- Keeps water off the pump, hoses and leads that lie on a robot mop's tank, and holds the dust lid's catch.
- Datum: x, y from the robot's centre (y to the rear), z from the floor.
- Tank cover (polycarbonate): top at z = 63.5, in a pocket with corners (±76, 125), (±99, 107), (±114, 122.5) and a rear arc of radius 173.7. Nothing may rise above z = 68.
- Beneath: pump to z = 66.4, hoses to 66.5. Contact strips 6 mm wide leave at (±48, 168), top at 65.8, each over a sill of the tank cover, 6.4 mm wide, that fills the height below it; a 12 mm connector, top at 66.3, at (109, 115).
- Keep open: filler at (90, 137) with finger room; latch, |x| < 16.4 behind y = 158.8; finger room, |x| < 20 ahead of y = 135.
- Lid catch: 9 mm wide, back at y = 133, barb to 133.7 below z = 56.5, in a pocket |x| < 7, y = 130 to 137.1, down to 52.8. It releases at about 12 N.
- 100,000 a year.

Only 4.5 mm lies between the tank cover and the height limit, and the hoses take 3 of it. The cap is therefore a thin inverted tray with a roof and rim of 1.4 mm. That leaves 0.1 mm over the hoses. It is injection moulded in polycarbonate, the same material as the tank cover, so that both bond alike and move together in warm water.

The outline follows the pocket with 0.15 mm of play and is cut away round the filler, the latch and the lid's tab. Spilled water at the filler thus stays outside the sealed rim. Notches in the rim fit closely over the two contact strips and the connector, and are closed with sealant.

A 12 mm wide keeper hangs from the front edge into the catch's pocket. Its nib reaches forward to y = 133.15 and overlaps the barb by 0.55 mm. The nib's upper side slopes, and a tongue of the mould reaches down to form it without a slide.

The catch's pocket is open to spilled water. The rim behind the keeper ends at y = 136.7 and the pocket at 137.1, so the rim alone would leave a slot 0.4 mm wide and about 13 mm long from the pocket to the leads. A further 1.4 mm wall therefore hangs from the roof round the back of the pocket, from y = 137.5 to 138.9. Its ends, at |x| = 7.5 to 8.9, run forward into the rim, and it is sealed to the tank cover as the rim is.

The model, in build123d:

```python
"""Tank cap. Sealed on over pump, hoses, leads and the contacts' tails. Its keeper hangs into the tank cover's pocket and holds the lid's catch."""

from math import atan2, cos, degrees, radians, sin
from build123d import *

DRAFT = 0.6
WALL = 2
R = 175
Z_UNDER = 10
Z_SKIRT = 17
BIN_FRONT, BIN_HALF, BIN_SIDE, Z_BIN = 78, 74, (115, 122), 68
Z_SHELF = 22.7
TUB_R = 163
BLOCK_HALF = 35
CHAMBER_FLARE, CHAMBER_BACK = 38, (76, 125)
Z_TANK = 61.5
CAP_T, BIN_LEAD_IN = 1.4, 3  # the cap over the tank's electrics; chamfer of the tub's front corners
LATCH_W = 32
CONTACT_BEARING = 164
CONTACT_T = 0.3
Z_TAIL = 65.5
LID_CATCH = (9, 1.3, 133)
Z_LID_CATCH = 56.5
PLUG_ALONG = 51  # the bin's connector, along the flared wall
CUT = Mode.SUBTRACT
SIDE = Plane.YZ  # sketches in (y, z), extruded along x


def polar(r, angle, centre=(0, 0)):
    return centre[0] + r * cos(radians(angle)), centre[1] + r * sin(radians(angle))


def bearing(r, angle):
    """A place in plan, so many degrees from straight ahead toward the robot's left."""
    return polar(r, angle - 90)


def mirrored(*half):
    """The corners of a symmetric outline, from those on one side."""
    return [*half, *[(-p[0], *p[1:]) for p in reversed(half) if p[0]]]


def outline(*corners):
    """A closed sketch through corners (x, y) or (x, y, fillet radius)."""
    area = sum(a[0] * b[1] - a[1] * b[0] for a, b in zip(corners, corners[1:] + corners[:1]))
    with BuildSketch(mode=Mode.PRIVATE) as sketch:
        Polygon(*[c[:2] for c in (corners if area > 0 else corners[::-1])], align=None)
        for x, y, r in (c for c in corners if len(c) > 2 and c[2]):
            fillet(sketch.vertices().sort_by_distance((x, y, 0))[0], r)
    return sketch.sketch


def rect(x0, x1, y0, y1, r=0):
    return outline((x0, y0, r), (x1, y0, r), (x1, y1, r), (x0, y1, r))


def disc(r, at=(0, 0)):
    with BuildSketch(mode=Mode.PRIVATE) as sketch:
        add(Face(Wire.make_circle(r)).moved(Location((*at, 0))))
    return sketch.sketch


def grown(sketch, by):
    return Face(sketch.face().outer_wire().offset_2d(by, kind=Kind.INTERSECTION))


def drafted(sketch, z0, z1, taper=DRAFT, on=Plane.XY):
    """The solid of a sketch, true to size at z0 and narrowing toward z1 by the draft; faces up to 3 high go without the usual one."""
    way = 1 if z1 > z0 else -1
    solids = []
    for face in sketch.faces():
        solid = Solid.extrude(face.moved(Location((0, 0, z0))), (0, 0, z1 - z0))
        if taper > DRAFT or taper and abs(z1 - z0) > 3:
            sides = [f for f in solid.faces() if abs(f.normal_at().Z) < 0.5]
            solid = solid.draft(sides, Plane((0, 0, z0), z_dir=(0, 0, way)), taper)
        solids.append(solid.moved(on.location))
    return solids


def prism(sketches, z0, z1, taper=DRAFT, on=Plane.XY, mode=Mode.ADD):
    """Drafted extrusion of one sketch or several."""
    add([s for sketch in (sketches if isinstance(sketches, list) else [sketches]) for s in drafted(sketch, z0, z1, taper, on)], mode=mode)


def facing(angle):
    """An upright plane through the robot's axis that looks outward at this bearing: x along the rim, y up, z outward."""
    return Plane((0, 0, 0), x_dir=(*polar(1, angle), 0), z_dir=(*bearing(1, angle), 0))


FLARE = degrees(atan2(BIN_SIDE[1] - BIN_FRONT, BIN_SIDE[0] - BIN_HALF))
FLARED = Plane((BIN_HALF, BIN_FRONT, 0), x_dir=(*polar(1, FLARE), 0), z_dir=(*polar(1, FLARE - 90), 0))  # the bin's left flared wall
flare = lambda along, out: polar(out, FLARE - 90, polar(along, FLARE, (BIN_HALF, BIN_FRONT)))


def bin_levels(inset=0):
    """The bin's plan at each of its depths, all true to size at its top: (sketch, z of the underside)."""
    plan = outline(*mirrored((BIN_HALF, BIN_FRONT), BIN_SIDE, (BIN_SIDE[0], 200))) & disc(R)
    middle = outline(*mirrored((BIN_HALF - BIN_LEAD_IN, BIN_FRONT), (BIN_HALF, BIN_FRONT + 2 * BIN_LEAD_IN), (BIN_HALF, 200)))
    levels = [(plan, Z_SHELF), (middle & disc(R), Z_SKIRT), (middle & disc(TUB_R + 0.6), Z_UNDER), (rect(-BLOCK_HALF - 0.6, BLOCK_HALF + 0.6, 130, 200) & disc(R), Z_UNDER)]
    return [(grown(s, -inset) if inset else s, z + (WALL if inset else 0)) for s, z in levels]


def behind_partition(out):
    """All that lies behind a line this far from the middle of the partition."""
    start = polar(-10, degrees(atan2(CHAMBER_BACK[1] - flare(CHAMBER_FLARE, 0)[1], CHAMBER_BACK[0] - flare(CHAMBER_FLARE, 0)[0])), flare(CHAMBER_FLARE, 0))
    return grown(outline(*mirrored(CHAMBER_BACK, start, (140, start[1]), (140, 220))), -out)


tank_cover_plan = lambda gap: grown(bin_levels()[0][0], -1.3 - gap) & behind_partition(0.2 + gap)
contact_plane = lambda side: facing(side * CONTACT_BEARING)
Z_CAP_ROOF = Z_BIN - CAP_T
FILLER_WELL = [(62, 175), (62, 143), (88, 126.3), (100, 130.5), (113, 150)]
LATCH_BARB_FRONT, KEEPER = 159.2, LID_CATCH[2] + 1.9
latch_notch = lambda: rect(-LATCH_W / 2 - 0.4, LATCH_W / 2 + 0.4, LATCH_BARB_FRONT - 0.4, 200)


def cap_plan():
    """It leaves out the filler's well, which drains back into the tank, the latch, and a finger's room at the lid's tab."""
    return tank_cover_plan(0.15) - outline(*FILLER_WELL) - latch_notch() - rect(-20, 20, 100, KEEPER + 0.4)


def cap_room():
    """Under the cap, with its notches for the contacts' tails and the connector."""
    notch = lambda x, half, top: rect(x - half, x + half, Z_TANK + WALL, top)
    return [*drafted(grown(cap_plan(), -CAP_T), Z_TANK + WALL, Z_CAP_ROOF, 0), *drafted(notch(PLUG_ALONG, 6.05, Z_CAP_ROOF - 0.25), -4, 0, 0, FLARED),
            *[drafted(notch(0, 3.3, Z_TAIL + CONTACT_T + 0.05), R - 4, R, 0, contact_plane(side))[0] for side in (1, -1)]]


y, z = LID_CATCH[2] + 0.15, Z_LID_CATCH - 0.22
with BuildPart() as cap:
    prism(cap_plan(), Z_TANK + WALL, Z_BIN)
    add(cap_room(), mode=CUT)
    # wall round the back of the catch's pocket, which reaches 0.4 behind the rim and is open to spilled water
    prism(rect(-8.9, 8.9, KEEPER + 1, KEEPER + 2.6 + CAP_T) - rect(-7.5, 7.5, KEEPER, KEEPER + 2.6), Z_CAP_ROOF, Z_TANK + WALL)
    keeper = outline((y, z), (y, z + 0.6), (KEEPER, z + 1.9), (KEEPER + 0.11, Z_BIN), (KEEPER + 1.7, Z_BIN), (KEEPER + 1.57, z))
    add(drafted(keeper, -7, 7, 0, SIDE)[0] & drafted(rect(-6, 6, 120, 150), Z_BIN, 50)[0])

result = cap.part
```
